This is the front frame of an arch that carries a second welding torch over an upright plate. Zero is the arch's hinge axis and the frame's rear plane; plus x is away from the upright plate, y is up. Two 16 mm tie rods, tapped M8, meet the frame from behind at (0, 0) and (183, −90); their ends reach 2 mm past the rear plane. The foot stands against a column plate, with M6 screws from behind at (103, −329) and (121, −311) and 4 mm dowels at (112, −320) and (123, −331).

A swinging arm lies on the rear plane and turns on the upper rod, from level to 34° up on the minus side. The welder locks it by hand with an M8 stud 60 mm from the hinge, and it must stop at both ends. It weighs 4 kg with its torch, 220 mm out. On the minus side, stay above y = −30. Stiffness matters more than strength. 300 a year.

The frame has to join three fixed places: hinge, lower rod and foot. A bar 40 mm wide and 16 mm deep runs level from the hinge, down past the lower rod, and back at 45° to the foot.

At 300 a year, sand casting in A356 gives this shape without cutting it out of a large plate. The front is plain. The back has pockets with a 5 mm floor, 4 mm rims and a rib at each bend, and it stays full round the rods and the foot. The arm's 39 N at 403 mm from the leg make 16 N·m, or about 6 MPa, so the depth serves stiffness.

Beyond the hinge the frame widens into a sector of 73 mm radius, milled down to 9 mm. Its 8.4 mm slot runs through 34° at 60 mm radius: the stud clamps there, and the slot's ends are the stops. The rear rim is faced first, as the datum for arm and foot. Recesses 2 mm deep centre the rods.

The part in FreeCAD (millimetres):

```python
"""Long frame."""

import math
import FreeCAD as App
import Part
from FreeCAD import Vector

PITCH = {3: 0.5, 4: 0.7, 5: 0.8, 6: 1, 8: 1.25}
CLEAR = {3: 3.4, 4: 4.5, 5: 5.5, 6: 6.6, 8: 9}
LEAD_IN = 0.3
DRILL_POINT = 140
REAM_STOCK = 0.2
DRAFT, BAY_DRAFT = 1.5, 2


def sin(degrees):
    return math.sin(math.radians(degrees))


def cos(degrees):
    return math.cos(math.radians(degrees))


def tan(degrees):
    return math.tan(math.radians(degrees))


LONG_DOWELS = [(7, 177), (18, 166)]
HINGE_X = -105
HINGE_Z = 497
ARCH_W = 40
FRAME_T = 16
ARCH_RIM = 4
ARCH_RIB = 4
ARCH_FLOOR = 5
ARCH_EDGE = 2
BAY_R = 3
TOP_RUN = 105
BEVEL = 78
LONG_DROP = 258
LONG_NOSE = (92, -339)
FRAME_X = TOP_RUN + BEVEL
TIE_D = 16
TIE_SEAT = 2
LOWER_TIE = (FRAME_X, -90)
TAB_T, TAB_R, TAB_ANGLE, TAB_CORNER, SLOT_R, SLOT_ANGLE, SLOT_W = 9, 73, 43, 10, 60, 34, 8.4
STEP_X = -5
BOSS_D = 28
BOSS_SKIRT = 3.5
LONG_FOOT = [(103, -329), (121, -311)]
DOWEL_D = 4
DOWEL_IN = 5
TIES = [(0, 0), LOWER_TIE]
HEAD_SEAT_D = 15


def drill(points, d, depth, core, core_depth):
    """Tools for blind holes that go up from z = 0, each with a lead-in and a drill's point."""
    tools = []
    for x, y in points:
        place = Vector(x, y, 0)
        tools += [
            Part.makeCone(d / 2 + LEAD_IN, d / 2, LEAD_IN, place),
            Part.makeCylinder(d / 2, depth, place),
            Part.makeCylinder(core / 2, core_depth, place),
            Part.makeCone(core / 2, 0, core / 2 / tan(DRILL_POINT / 2), Vector(x, y, core_depth)),
        ]
    return tools


def beside(line, away):
    """The corners of a line that runs at that distance to the left of the given one."""
    line = [Vector(*p) for p in line]
    ways = [(b - a).normalize() for a, b in zip(line, line[1:])]
    lefts = [Vector(-w.y, w.x, 0) for w in ways]
    return [p + (m + n) * (away / (1 + m.dot(n))) for p, m, n in zip(line, lefts[:1] + lefts, lefts + lefts[-1:])]


def along(a, b, distance):
    """The point at that distance from a toward b."""
    return a + (b - a).normalize() * distance


def outward(a, b):
    """The outward normal of a side of an anticlockwise outline."""
    way = (b - a).normalize()
    return Vector(way.y, -way.x, 0)


def arc_corner(a, b, r, centre, big, leaving):
    """The round corner between the side from a to b and an arc; leaving: the side starts at the arc."""
    way, n = (b - a).normalize(), outward(a, b)
    height = (a - centre).dot(n) - r
    reach = math.copysign(math.sqrt((big - r) ** 2 - height**2), big)
    c = centre + n * height + way * (-reach if leaving else reach)
    m = (c - centre) * (1 / (big - r))
    return (c, m, n, r) if leaving else (c, n, m, r)


def rounded(points, r, arc=None):
    """The arcs of an anticlockwise outline with round corners: centre, first and last outward normal, radius.

    The radius of a hollow arc is negative. arc: centre and radius of the arc that closes the outline.
    """
    count = len(points)
    arcs = []
    for i in range(1, count - 1) if arc else range(count):
        a, p, b = points[i - 1], points[i], points[(i + 1) % count]
        m, n = outward(a, p), outward(p, b)
        s = r if m.cross(n).z > 0 else -r
        arcs.append((p - (m + n) * (s / (1 + m.dot(n))), m, n, s))
    if arc:
        centre, big = arc
        first = arc_corner(points[0], points[1], r, centre, big, True)
        last = arc_corner(points[-2], points[-1], r, centre, big, False)
        arcs = [first] + arcs + [last, (centre, last[2], first[1], big)]
    return arcs


def outline_wire(arcs, inset, z):
    """The outline at height z, moved inward by inset."""
    up = Vector(0, 0, z)
    runs = []
    for c, m, n, s in arcs:
        runs.append([c + up + way * (s - inset) for way in (m, (m + n).normalize(), n)])
    edges = []
    for run, following in zip(runs, runs[1:] + runs[:1]):
        edges.append(Part.Arc(*run).toShape())
        if (following[0] - run[2]).Length > 1e-6:
            edges.append(Part.LineSegment(run[2], following[0]).toShape())
    return Part.Wire(edges)


def round_top(shape, z, radius):
    return shape.makeFillet(radius, [e for e in shape.Edges if e.CenterOfMass.z > z - 0.01])


def drafted(arcs, thick, draft=DRAFT, edge=ARCH_EDGE):
    """The room of a cast pocket: it narrows from its mouth at z = 0, and its far edges are round."""
    room = Part.makeLoft([outline_wire(arcs, 0, 0), outline_wire(arcs, thick * tan(draft), thick)], True, True)
    return round_top(room, thick, edge)


def slab(arcs, thick):
    """An arch casting's body. Its rim lies on z = 0; it widens to the parting, close to its plain face, whose edges are round."""
    body = Part.makeLoft([outline_wire(arcs, thick * tan(DRAFT), 0), outline_wire(arcs, 0, thick)], True, True)
    return round_top(body, thick, ARCH_EDGE)


def frame_line(drop):
    """A frame's middle line, from the hinge to beyond its foot."""
    return [(0, 0), (TOP_RUN, 0), (FRAME_X, -BEVEL), (FRAME_X, -drop), (FRAME_X - 100, -drop - 100)]


def frame_bays(drop, foot_x):
    """The pockets stop short of both tie rods."""
    half = ARCH_W / 2 - ARCH_RIM
    left, right = beside(frame_line(drop), half), beside(frame_line(drop), -half)
    # half a rib, measured along the sides; each mitre turns by 45 degrees
    gap = ARCH_RIB / 2 / cos(22.5)
    boss = -(BOSS_D / 2 + BOSS_SKIRT)
    end_y = -BEVEL + 9
    foot = [(FRAME_X, -drop), (foot_x, -drop - FRAME_X + foot_x)]
    top = [right[0], along(right[1], right[0], gap), along(left[1], left[0], gap), left[0]]
    bevel = [
        along(right[1], right[2], gap),
        Vector(right[1].x + right[1].y - end_y, end_y, 0),
        Vector(left[1].x + left[1].y - end_y, end_y, 0),
        along(left[1], left[2], gap),
    ]
    leg = [right[2], along(right[3], right[2], gap), along(left[3], left[2], gap), left[2]]
    shin = [along(right[3], right[4], gap), beside(foot, -half)[1], beside(foot, half)[1], along(left[3], left[4], gap)]
    return [
        rounded(top, BAY_R, (Vector(0, 0, 0), boss)),
        rounded(bevel, BAY_R),
        rounded(leg, BAY_R, (Vector(*LOWER_TIE), boss)),
        rounded(shin, BAY_R),
    ]


def long_frame_casting():
    """Plain toward the front, pocketed behind. Its tip widens into the sector that takes the clamp's slot."""
    outer, inner = (beside(frame_line(LONG_DROP), s * ARCH_W / 2)[:-1] for s in (1, -1))
    x, y = LONG_NOSE
    foot = [Vector(outer[-1].x - outer[-1].y + y, y, 0), Vector(x, y, 0), Vector(x, inner[-1].y - inner[-1].x + x, 0)]
    tip = [
        Vector(-math.sqrt(TAB_R**2 - (ARCH_W / 2) ** 2), -ARCH_W / 2, 0),
        Vector(-TAB_R * cos(TAB_ANGLE), TAB_R * sin(TAB_ANGLE), 0),
    ]
    points = [tip[0]] + inner[1:] + foot[::-1] + outer[::-1] + [tip[1]]
    body = slab(rounded(points, TAB_CORNER, (Vector(0, 0, 0), TAB_R)), FRAME_T)
    return body.cut([drafted(bay, FRAME_T - ARCH_FLOOR, BAY_DRAFT) for bay in frame_bays(LONG_DROP, 134)])


def polar(radius, angle):
    return Vector(radius * cos(angle), radius * sin(angle), 0)


def clamp_slot():
    start, end, half = 180 - SLOT_ANGLE, 180, SLOT_W / 2
    middle = (start + end) / 2
    edges = [
        Part.Arc(polar(SLOT_R + half, start), polar(SLOT_R + half, middle), polar(SLOT_R + half, end)),
        Part.Arc(polar(SLOT_R + half, end), polar(SLOT_R, end) + polar(half, end + 90), polar(SLOT_R - half, end)),
        Part.Arc(polar(SLOT_R - half, end), polar(SLOT_R - half, middle), polar(SLOT_R - half, start)),
        Part.Arc(polar(SLOT_R - half, start), polar(SLOT_R, start) + polar(half, start - 90), polar(SLOT_R + half, start)),
    ]
    return Part.Face(Part.Wire([e.toShape() for e in edges])).extrude(Vector(0, 0, TAB_T))


step = [(-2 * TAB_R, TAB_T), (STEP_X, TAB_T), (STEP_X + FRAME_T, TAB_T + FRAME_T), (-2 * TAB_R, TAB_T + FRAME_T)]
step_wire = Part.makePolygon([Vector(x, -TAB_R, z) for x, z in step + step[:1]])
step_room = Part.Face(step_wire).extrude(Vector(0, 2 * TAB_R, 0))

holes = []
for x, y in TIES:
    holes += [
        Part.makeCylinder(CLEAR[8] / 2, FRAME_T + 2, Vector(x, y, -1)),
        Part.makeCylinder(TIE_D / 2, TIE_SEAT + 1, Vector(x, y, -1)),
        Part.makeCylinder(HEAD_SEAT_D / 2, FRAME_T - TAB_T + 1, Vector(x, y, TAB_T)),
    ]
holes += drill(LONG_FOOT, 6, 10.5, 6 - PITCH[6], 10.5 + 2 * PITCH[6])
dowels = [(x - HINGE_X, z - HINGE_Z) for x, z in LONG_DOWELS]
holes += drill(dowels, DOWEL_D, DOWEL_IN, DOWEL_D - REAM_STOCK, DOWEL_IN + 1)

part = long_frame_casting().cut(step_room).cut(clamp_slot())
for hole in holes:
    part = part.cut(hole)

result = part.removeSplitter()
Part.show(result)
```
